A threading head slides on two guide rods, whose four cast supports are bolted to a welded steel deck. The deck is 12 mm thick and warps in welding, yet the rods must lie parallel. This part forms the seat under one support.
- Datum: the middle of the support's foot, which is 42 mm along the rod and 102 across.
- Two M10 screws pass through, 41 mm to either side across the rod, into threads in the deck. They reach 14 mm below the foot and need at least 10 mm of thread. Under the rear feet a rail closes the threaded holes at the deck's underside.
- All four seats must end in one plane.
- Load from torque: 2.1 kN up or down. The head's 750 N m over rods 240 mm apart is 3.1 kN, and the nearer support takes two thirds.
- Room: the rear feet end level with the deck's edge. A chip opening starts 9 mm inward of the front feet. A welded kerb, 10 mm high, stands 9.5 mm outward of them.
- Coolant and scale lie around it. 1600 a year.

Milling the whole deck flat would mean machining a plate the size of the frame. Four small raised faces do the same job, so each support gets a pad that is welded on first and milled afterwards, in one plane with the others.

The pad is S235 flat bar 40 x 5, sawn to 106 mm, so the 102 mm foot rests on it with 2 mm to spare at each end. That also ends 7 mm short of the chip opening. Its width of 40 mm keeps it 1 mm inside the deck's rear edge.

Finished height is 3 mm, and the program draws the pad in that state. Sawn from 3 mm bar, the pad would leave nothing to mill, so the bar is 5 mm thick, which gives the cutter 2 mm. The cutter then runs clear of the deck, but at the front pads it must not pass the outer end by more than 7 mm, or it hits the kerb. The screws keep 11 mm of thread in the plate (14 - 3). Above 4 mm they would have less than the 10 mm asked. Below 2 mm the rear ones would run onto the rail before they clamp (14 - 12).

The two holes are 11 mm, so the M10 screws still pass if the pad is welded up to 0.5 mm out of place. The screws stand fast in the deck's threads; while the rods are lined up it is the support that shifts, in the 11 mm holes of its own foot.

CAD program (build123d, mm):

```python
"""Support pad, as milled. Origin on the deck, 3 mm below the middle of the support's foot; x runs along the rod."""

from functools import cache
from build123d import *

SEAT_T = 3  # sawn from bar 40 x 5, and milled to this after welding
SUPPORT_PAD = (40, 106)
SUPPORT_SCREWS = 82
CUT = Mode.SUBTRACT
CLEAR = {4: 4.5, 5: 5.5, 6: 6.6, 8: 9, 10: 11, 12: 13.5}
CENTRE = [(0, 0)]


def block(xs, ys, zs, r=0, mode=Mode.ADD):
    """A box between limits; r rounds its upright edges."""
    with BuildSketch(Plane.XY.offset(min(zs))) as plan:
        with Locations((sum(xs) / 2, sum(ys) / 2)):
            w, h = abs(xs[1] - xs[0]), abs(ys[1] - ys[0])
            RectangleRounded(w, h, r) if r else Rectangle(w, h)
    extrude(plan.sketch, abs(zs[1] - zs[0]), mode=mode)


def slab(w, h, zs, r=0, at=(0, 0), mode=Mode.ADD):
    block((at[0] - w / 2, at[0] + w / 2), (at[1] - h / 2, at[1] + h / 2), zs, r, mode)


def disc(d, zs, spots=CENTRE, plane=Plane.XY, mode=Mode.ADD):
    with BuildSketch(plane.offset(min(zs))) as plan:
        with Locations(*spots):
            Circle(d / 2)
    extrude(plan.sketch, abs(zs[1] - zs[0]), mode=mode)


def bore(d, zs, spots=CENTRE, plane=Plane.XY):
    disc(d, zs, spots, plane, CUT)


@cache
def make_support_pad():
    with BuildPart() as p:
        slab(*SUPPORT_PAD, (0, SEAT_T))
        bore(CLEAR[10], (0, SEAT_T), [(0, s * SUPPORT_SCREWS / 2) for s in (-1, 1)])
    return p.part


result = make_support_pad()
```
